The lower housing of a mobile robot is a round drum in two halves that meet at the sides; this is the rear half, and the front half shares its outline. Heights are from the floor, angles from straight behind. Posts with M4 threads back it at ±25 and ±59 degrees, 118 and 203 mm high, with flat faces 261.8 mm from the centre. It takes distance sensors in 25 mm holes with 46 mm flanges at ±84 degrees, 205 high; a 15.8 × 7.8 mm socket at 0 degrees, 209 high; and two thin light leads at ±3 degrees, 89 high. A laser scanner looks out above 250 mm, over a floor disc of 239.5 mm radius at 245. Ramps need 20 mm of ground clearance. Someone pushing the robot up a ramp leans on it with 110 N. Disinfectant settles on it. 300 a year.

Three hundred large, thin half-drums a year point to vacuum forming in ABS, with the edges routed, the holes drilled and the outside painted. Since the front half has the same outline, one tool forms both.

The half-drum comes off the tool sideways. Its round wall opens by itself, but a level rim would drag, so the rim rises 10 degrees toward the middle. It ends at 240 mm radius, 0.5 mm outside the floor disc and 246.4 mm high, under the scanner's view.

The outside radius is 265 mm and the wall 3 mm, which puts its inside at 262 mm, against the posts. A push therefore goes through the wall into eight screw points. The lower edge is 28 mm above the floor.

The cut edge lies 0.3 mm short of the joint plane, which leaves a 0.6 mm seam if the front half does the same. At 84 degrees the sensors' flanges stay about 4.5 mm clear of the cut edge.

The model, in CadQuery:

```python
"""Rear base shell."""

import math
import cadquery as cq

CLEAR = {3: 3.4, 4: 4.5, 5: 5.5, 6: 6.6}  # clearance holes, ISO 273 medium
TOP_Z = 235
BASE_R, BASE_WALL, BASE_Z, BASE_TOP, BASE_ROUND, RIM_R, RIM_SLOPE = 265, 3, 28, 242, 7, 240, 10  # the rim's slope is draft
POST_ANGLES, SHELL_SCREW_Z = (25, 59), (118, 203)  # degrees from the rear and from the front
STRIP_FEED = 3
LOW_STRIP_Z = 89
LEAD_HOLE = 5
SONAR_Z, SONAR_HOLE, SIDE_SONAR = 205, 25, 84  # a few degrees rearward, clear of the seam
USB_Z, USB_HOLE = 209, (16, 8)
SIDES = (-1, 1)


def tan(angle):
    return math.tan(math.radians(angle))


def around(angle, radius, z):
    """A workplane on a round wall, so many degrees from the rear: its z points outward and its y up."""
    c, s = math.cos(math.radians(angle)), math.sin(math.radians(angle))
    return cq.Workplane(cq.Plane(origin=(radius * s, -radius * c, z), xDir=(c, s, 0), normal=(s, -c, 0)))


def base_form(inset, low=BASE_Z):
    """The drum of the base, whose top rises toward the middle as draft for the forming tool."""
    radius = BASE_R - inset
    edge = BASE_TOP - inset + inset * tan(RIM_SLOPE)
    return (
        cq.Workplane("XZ")
        .polyline([(0, low), (radius, low), (radius, edge), (0, edge + radius * tan(RIM_SLOPE))])
        .close()
        .revolve(360, (0, 0, 0), (0, 1, 0))
        .faces("%CONE")
        .edges("%CIRCLE")
        .fillet(BASE_ROUND - inset)
    )


def base_holes():
    """Angles, heights and diameters of the round holes in the shell."""
    holes = [(side * angle, z, CLEAR[4]) for angle in POST_ANGLES for side in SIDES for z in SHELL_SCREW_Z]
    holes += [(side * STRIP_FEED, LOW_STRIP_Z, LEAD_HOLE) for side in SIDES]
    return holes + [(side * SIDE_SONAR, SONAR_Z, SONAR_HOLE) for side in SIDES]


shell = (
    base_form(0)
    .cut(base_form(BASE_WALL))
    .cut(cq.Workplane("XY", origin=(0, 0, TOP_Z)).circle(RIM_R).extrude(80))
    .cut(cq.Workplane("XY", origin=(0, -0.3, 0)).box(600, 300, 300, centered=(True, False, False)))
)

for angle, z, diameter in base_holes():
    shell = shell.cut(around(angle, BASE_R, z).circle(diameter / 2).extrude(6, both=True))

usb = around(0, BASE_R - 6, USB_Z).rect(*USB_HOLE).extrude(7).edges("|Y").fillet(3.5)
shell = shell.cut(usb)

result = shell
```
